An idler wheel turns on two sealed 6306 ball bearings (30 × 72 × 19) on a fixed 30 mm axle. Something must keep their inner rings apart.

- The shoulders in the wheel hold the outer rings 55 mm apart, face to face.
- The inner rings' end faces are flat from about 32 to 43 mm diameter. Beyond that come the seals, which turn with the wheel.
- The wheel's bore between the bearings is 62 mm.
- Side load from the track in a turn: up to 12 kN, from one inner ring to the other.
- The piece is slipped over the axle by hand.
- Mud and water are kept out by the bearings' seals, but damp can get in during assembly.
- 300 are needed a year.

A plain sleeve does it, turned from C45 tube and zinc-plated against damp.

Its length is the one size that matters: 55 mm, the same as between the shoulders. If it were shorter, a side load would squeeze the inner rings together and preload the balls. If it were longer, the bearings would have loose seats in the wheel.

The bore is 30.2 mm, which slides on the axle by hand. The outside is 39 mm: it bears well on the rings' flat faces and stays 2 mm inside the seals in radius. That leaves 478 mm² of section, so 12 kN gives 25 MPa.

Both ends are chamfered by 0.5 mm, so that no burr gets between sleeve and ring.

The part in OpenSCAD (millimetres):

```openscad
// Idler spacer.

$fn = 96;

idler_bearing = [30, 72, 19];
axle_d = 30;
idler_y = 46.5;

bore = axle_d + 0.2;
d = 39;
length = 2 * (idler_y - idler_bearing[2]);
edge = 0.5;

// Half of the ring's section: radius, z
rotate_extrude()
    polygon([
        [bore / 2 + edge, 0],
        [d / 2 - edge, 0],
        [d / 2, edge],
        [d / 2, length - edge],
        [d / 2 - edge, length],
        [bore / 2 + edge, length],
        [bore / 2, length - edge],
        [bore / 2, edge]
    ]);
```
